- This part joins two separate propeller blades to the top of a drone motor. A flat cap, 2.5 mm thick, closes it from above.
- Datum: the motor's axis and its flat top.
- Motor: a 4 mm shaft stands 5 mm proud and centres the part. Two M3 threads lie 6 mm either side of the axis; their screws pass through cap and part.
- Blades: each root is a disc 14 mm across and 6 mm thick with a 4 mm hole, 18 mm from the axis. A 0.8 mm washer lies on each side of it.
- Each blade turns on a bolt with a 4 mm shoulder, put in from below and also held by the cap.
- Loads at 4,700 rpm: 380 N outward from each blade, 0.55 N m of torque, 24.5 N of lift.
- Used outdoors. Two blades per rotor, four rotors per aircraft, 200 aircraft a year: 800 parts.

Blade pull is the main load, and the bolt shares it between this part and the cap, 190 N each. A 2.5 mm yoke in 6061-T6 then sees 190/(4 x 2.5) = 19 MPa in the bolt hole, so nothing stronger is needed.

The part is milled, because the boss and the yoke differ in height and the pilot bore must run true to the blade holes. The bore is 4.03 mm on a 4 mm shaft, with a small lead-in below.

The central boss is 10.1 mm high: yoke, blade root and two washers. The cap therefore lands on the boss and doesn't squeeze the blades. At 20 mm long, the boss leaves 1 mm to each round blade root, so the blades can swing. The yoke is 14 mm wide, like the roots, and its ends leave about 5 mm of metal beyond the bolt holes.

The model, in build123d:

```python
"""Propeller hub."""

from build123d import *

WASHER4 = 0.8
EDGE = 0.3
SHAFT_D = 4
BLADE_R = 18
ROOT_T = 6
YOKE_L = 50
YOKE_W = 14
YOKE_T = 2.5
BOSS_L = 20
BOLT_HOLE = 3.2
ROOT_HOLE = 4.1
YOKE_H = YOKE_T + ROOT_T + 2 * WASHER4
HUB_SCREWS, BLADE_BOLTS = ((-6, 0), (6, 0)), ((-BLADE_R, 0), (BLADE_R, 0))  # propeller seat: 4 pilot, two M3 at 12
PILOT = SHAFT_D + 0.03
UP = (Align.CENTER, Align.CENTER, Align.MIN)
CUT = Mode.SUBTRACT


def rod(d, z0, z1, at=((0, 0),), mode=Mode.ADD, plane=Plane.XY):
    with Locations(*[plane.location * Pos(u, v, min(z0, z1)) for u, v in at]):
        Cylinder(d / 2, abs(z1 - z0), align=UP, mode=mode)


def bore(d, z0, z1, at=((0, 0),), plane=Plane.XY):
    rod(d, z0, z1, at, CUT, plane)


with BuildPart() as hub:
    with BuildSketch():
        SlotOverall(YOKE_L, YOKE_W)
    extrude(amount=YOKE_T)
    Box(BOSS_L, YOKE_W, YOKE_H, align=UP)
    bore(BOLT_HOLE, 0, YOKE_H, HUB_SCREWS)
    bore(ROOT_HOLE, 0, YOKE_T, BLADE_BOLTS)
    with Locations(Rot(180, 0, 0)):
        CounterSinkHole(PILOT / 2, PILOT / 2 + EDGE, counter_sink_angle=90)

result = hub.part
```
